Part of a vacuum bottle's wall, this shell joins a wide ceramic ring to a narrower end plate and serves as a 65 A terminal. Heights are from the ceramic's upper face.

- Ceramic ring: 87 mm outside, 74.3 mm bore, edges chamfered 0.3 mm. Flat sealing contact at least 1.5 mm wide.
- End plate: its 50.8 mm flange rests at 60.5 mm, and its 48.94 mm pilot reaches 5 mm down inside.
- A customer's clamp, 12 mm wide, grips a 50.8 mm band near the top.
- Pump fitting: radial axis at 13.5 mm, 8.94 mm shank, 11.5 mm flange on a flat 40.85 mm from the main axis.
- A 38 mm bellows moves inside over the full height.
- 1 bar outside, vacuum inside. Joined at 800 °C.
- Mass up to 250 g.

The shell carries current and is brazed to ceramic, so it is oxygen-free copper, soft enough to give as the joint cools. At 1.2 mm thick it weighs about 160 g; 3 mm would weigh about 400 g.

It is spun in one opening direction, from the 50.8 mm neck to an 82.5 mm skirt that brings the wall over the ceramic. The shoulder slopes at 15°, so some of the air load on the neck runs along the wall and does not only bend it. A 10 mm radius on the vacuum side blends it into the neck.

Spinning doesn't hold sealing faces, so these are machined. Facing 0.4 mm off the flared lip leaves about 2 mm of flat contact. The neck is bored to 49 mm, 5.5 mm deep, to centre the pilot. A 12 mm spot face, 0.4 mm deep, gives the pump fitting a flat seat on the curved skirt and leaves at least 0.8 mm of wall round its 9 mm hole.

The model, in build123d:

```python
"""Upper shell."""

from math import radians, tan
from build123d import *

SHELL_Z = 52
END_Z = 112.5
NECK_D = 50.8  # band for a 2 in clamp flange
SKIRT_D, SKIRT_H, LIP_D, SHELL_H = 82.5, 26, 87, END_Z - SHELL_Z
SHELL_T = 1.2
SHOULDER_SLOPE = 15
NECK_BEND, SKIRT_BEND, LIP_BEND = 10, 1.2, 2.4  # radii on the vacuum side; spinning rounds the shoulder's edge more
LIP_STOCK = 0.4  # faced off the lip for a flat seal 2 wide
SEAT_D, SEAT_L, SEAT_EDGE = 49, 5.5, 0.2  # centres the end plate, whose flange lies on the neck's faced end
PORT_H = 13.5
BOSS_SHANK_D = 9
BOSS_SHANK_L = 10
SPOT_D, SPOT_DEPTH = 12, 0.4  # flat seat for the boss
UP = (Align.CENTER, Align.CENTER, Align.MIN)


def rims(part, *places):
    """The round edges at these (diameter, height) places."""
    return [e for e in part.edges().filter_by(GeomType.CIRCLE) for d, z in places
            if abs(2 * e.radius - d) < 1e-3 and abs(e.arc_center.Z - z) < 1e-3]


def shell_inside(top=SHELL_H):
    """The vacuum side of the upper shell as radius and height, from neck to lip."""
    neck, skirt = NECK_D / 2 - SHELL_T, SKIRT_D / 2 - SHELL_T
    root = SKIRT_H + (skirt - neck) * tan(radians(SHOULDER_SLOPE))
    with BuildLine() as line:
        FilletPolyline((neck, top), (neck, root), (skirt, SKIRT_H), (skirt, -LIP_STOCK), (LIP_D / 2, -LIP_STOCK), radius=(NECK_BEND, SKIRT_BEND, LIP_BEND))
    return line.wire()


PORT = Location(Plane.YZ.offset(SKIRT_D / 2 - SPOT_DEPTH)) * Pos(Y=PORT_H)  # on the shell, z outward

with BuildPart() as shell:
    with BuildSketch(Plane.XZ):
        with BuildLine():
            add(shell_inside())
            offset(amount=SHELL_T, side=Side.LEFT, kind=Kind.ARC)
        make_face()
    revolve()
    split(bisect_by=Plane.XY)
    with Locations((0, 0, SHELL_H)):
        Hole(SEAT_D / 2, SEAT_L)
    chamfer(rims(shell, (SEAT_D, SHELL_H)), SEAT_EDGE)
    with Locations(PORT):
        Cylinder(SPOT_D / 2, 2 * SPOT_DEPTH, align=UP, mode=Mode.SUBTRACT)
        Hole(BOSS_SHANK_D / 2, BOSS_SHANK_L)

result = shell.part
```
